A drone carries its satellite receiver and compass in one 35 g puck on top of a thin mast, and this part joins the two. The mast is a 4 mm round laminate rod whose upper end lies level with the puck's underside; that underside is flat over 42 mm and is stuck on with adhesive film, square to the rod. The puck's 3 mm lead reaches the mast 11 mm below the puck, with its centre 7 mm from the rod's axis, and must pass freely. A 2 g landing loads the joint with only 0.7 N, but it shakes in flight and is handled whenever the mast is folded. Nothing here may disturb the compass. The firm builds 3,000 a year, for use outdoors in dry weather.

The compass rules out steel, so the seat is aluminium. It is a round piece with one hole, and at 3,000 a year it can be turned and drilled in a single chucking without paying for a mould.

A 24 mm flange, 2 mm thick, gives the adhesive film about 440 mm² and stays well inside the puck's 42 mm flat. Below it a 7 mm boss brings the total length to 11 mm. That is nearly three rod diameters of bond, which keeps the puck square on a rod only 4 mm thick. The hole is 4.1 mm, so the glue has 0.05 mm all round.

The hole runs right through: the rod's end comes level with the flange, and the puck closes it. The boss is slim because the lead passes beside it. With its centre 7 mm out, the lead clears the boss by 2 mm.

CAD program (build123d, mm):

```python
"""Puck seat."""

from build123d import *

BOND = 0.05
MAST_D = 4
SEAT_D, SEAT_T, SEAT_BOSS_D, SEAT_H = 24, 2, 7, 11


def outline(points, plane=Plane.XY, radius=0):
    """A closed outline on a plane, with its corners rounded."""
    with BuildSketch(plane) as sketch:
        Polygon(*points, align=None)
        if radius:
            fillet(sketch.vertices(), radius)
    return sketch.sketch


SEAT_OUTSIDE = [(SEAT_BOSS_D / 2 - 0.5, 0), (SEAT_BOSS_D / 2, 0.5), (SEAT_BOSS_D / 2, SEAT_H - SEAT_T), (SEAT_D / 2, SEAT_H - SEAT_T), (SEAT_D / 2, SEAT_H)]

with BuildPart() as part:
    revolve(outline([(0, 0), *SEAT_OUTSIDE, (0, SEAT_H)], Plane.XZ))
    Hole(MAST_D / 2 + BOND)

result = part.part
```
